The loader's emergency stop stands on the deck of a robot training station, and it needs something to sit in.

The deck is 10 mm steel with a 40 mm round hole at the button's place; it can be tapped wherever you like around that hole. The button fits the usual 22.3 mm panel hole. Its head is 40 mm across and 32 mm high, and its locknut, 27 mm across flats, tightens from behind. Contacts and wires hang through the deck.

People hit this button with the fist, so reckon with 250 N straight down. It must be recognisable as an emergency stop under ISO 13850. Indoor use, 40 a year.

A 40 mm hole can't hold a 22 mm button, so a disc bridges it. The disc is 70 mm across and 3 mm thick, with the 22.3 mm hole in its centre. The locknut measures 31 mm over its corners and so disappears inside the deck's hole, and the disc lies flat.

Two M4 screws, 58 mm apart, hold it. There a 7.6 mm screw head stays 5 mm outside the button's head, so a key gets in with the button fitted, and the deck keeps 7 mm of steel between thread and hole. A blow goes straight into the deck all round the hole, and the screws only keep the disc in place.

S235 sheet is laser cut, tumbled to take off the edges, and powder coated yellow, the background that the standard asks for behind the red button.

The part in CadQuery (millimetres):

```python
"""Stop plate."""

import cadquery as cq

CLEARANCE = {3: 3.4, 4: 4.5, 5: 5.5, 6: 6.6, 8: 9}

SWITCH_T = 3
STOP_PLATE_D = 70

result = (
    cq.Workplane("XY")
    .circle(STOP_PLATE_D / 2)
    .circle(22.3 / 2)
    .extrude(SWITCH_T)
    .faces(">Z")
    .workplane(origin=(0, 0, SWITCH_T))
    .polarArray(58 / 2, 0, 360, 2)
    .hole(CLEARANCE[4])
)
```
